- Grip for a small wire hook that draws yarn through a spinning wheel's hollow spindle.
- The wire is stainless, 1.2 mm thick, and has a plain straight end of which 10 mm can be held.
- When not in use, the hook hangs wire-down in an 8 mm hole bored through the top edge of a wooden rail 18 mm wide. It must drop in and lift out with one hand, and must not fall through.
- Load: a light pull of a few newtons along the wire.
- Handled often, in a living room.
- 2,000 a year, from a wood-turning works.

This is a small turned piece in beech, made on an automatic lathe and lacquered.

The lower end is a plug 7.4 mm in diameter and 8 mm long. With 0.6 mm of play it drops into the rail's hole without aiming and keeps the handle upright. Above it a collar of about 12 mm rests on the rail: wider than the hole, but still inside the rail's 18 mm.

Over the collar the profile narrows to under 9 mm and swells again to about 14 mm, so finger and thumb have something to pull against. The grip stands 36 mm above the rail. The curves are wide, with 10 mm radii at waist and swell, which an ordinary turning tool can follow.

The wire is glued into a 1.3 mm hole in the plug's end. The hole is 11 mm deep, 1 mm more than the wire needs, which leaves room for surplus glue.

CAD program (CadQuery, mm):

```python
"""Threader handle."""

import cadquery as cq

COVE_R = 1
GLUE_GAP = 0.1
WIRE_D = 1.2
WIRE_IN = 10
HANDLE = [(3.7, -8, 0), (3.7, 0, COVE_R), (6.5, 2, 1.5), (4, 10, 10), (7.5, 28, 10), (3, 36, 0)]


def solid(rows):
    """A turned profile closed along its axis."""
    return [(0, rows[0][1], 0), *rows, (0, rows[-1][1], 0)]


def face_of(rows):
    points = [row[:2] for row in rows]
    sketch = cq.Sketch().polygon([*points, points[0]])
    for x, y, radius in rows:
        if radius:
            sketch = sketch.reset().vertices(cq.selectors.NearestToPointSelector((x, y, 0))).fillet(radius)
    return sketch.reset()


def turned(rows):
    return cq.Workplane("XZ").placeSketch(face_of(rows)).revolve(360, (0, 0, 0), (0, 1, 0))


wire_hole = (
    cq.Workplane("XY", origin=(0, 0, HANDLE[0][1]))
    .circle((WIRE_D + GLUE_GAP) / 2)
    .extrude(WIRE_IN + 1)
)

result = turned(solid(HANDLE)).cut(wire_hole)
```
